At each end of a servo motor's magnet rotor a ring must provide metal that can be drilled away to balance the 1.8 kg rotor, without drawing off the magnets' field. It sits on a 25.04 mm steel shaft seat, against the end of the magnet sleeve; at the front a 29 mm shaft collar faces the sleeve 6 mm away, and the rotor it belongs to is 45 mm across, in a 46 mm stator bore. It turns at 3000 rpm, must stay tight up to 160 °C, and 10,000 are needed a year.

Brass is non-magnetic, dense and easy to drill, so C360 suits the job. The ring is turned from tube and its bore reamed.

It fills the 6 mm between sleeve and collar. Its outside is 44 mm, 0.5 mm inside the rotor's surface all round. That makes 52 g of solid metal. A 5 mm drilling 4 mm deep at 18 mm radius, where the drill passes the collar with 1 mm to spare, removes 12 g·mm, which corrects 7 µm of offset in a 1.8 kg rotor.

Brass grows more than steel: from 20 to 160 °C the fit loses 140 × 8.5 × 10⁻⁶ × 25 = 0.03 mm. The bore is therefore 24.98 mm, 0.06 mm tight when cold, so half the grip remains when hot. Lead-ins of 0.5 mm at both ends of the bore let the heated ring go on either way round.

CAD program (build123d, mm):

```python
"""Balance ring."""

from build123d import *

LEAD_IN, EDGE_BREAK = 0.5, 0.3
SEAT_D = 25
SEAT_GRIP = 0.04
MAGNET_D = 44
RING_THICK, RING_GRIP = 6, 0.06  # brass outgrows the hot shaft, so the rings sit tighter than the sleeve
RING_BORE = SEAT_D + SEAT_GRIP - RING_GRIP  # 25 M7
UP = (Align.CENTER, Align.CENTER, Align.MIN)
bore = RING_BORE
outside = MAGNET_D
length = RING_THICK
lead = LEAD_IN
edge = EDGE_BREAK

with BuildPart() as ring:
    Cylinder(outside / 2, length, align=UP)
    Hole(bore / 2)
    for size, radius in ((lead, bore / 2), (edge, outside / 2)):
        if size:
            chamfer([e for e in ring.edges().filter_by(GeomType.CIRCLE) if abs(e.radius - radius) < 1e-6], size)

result = ring.part
```
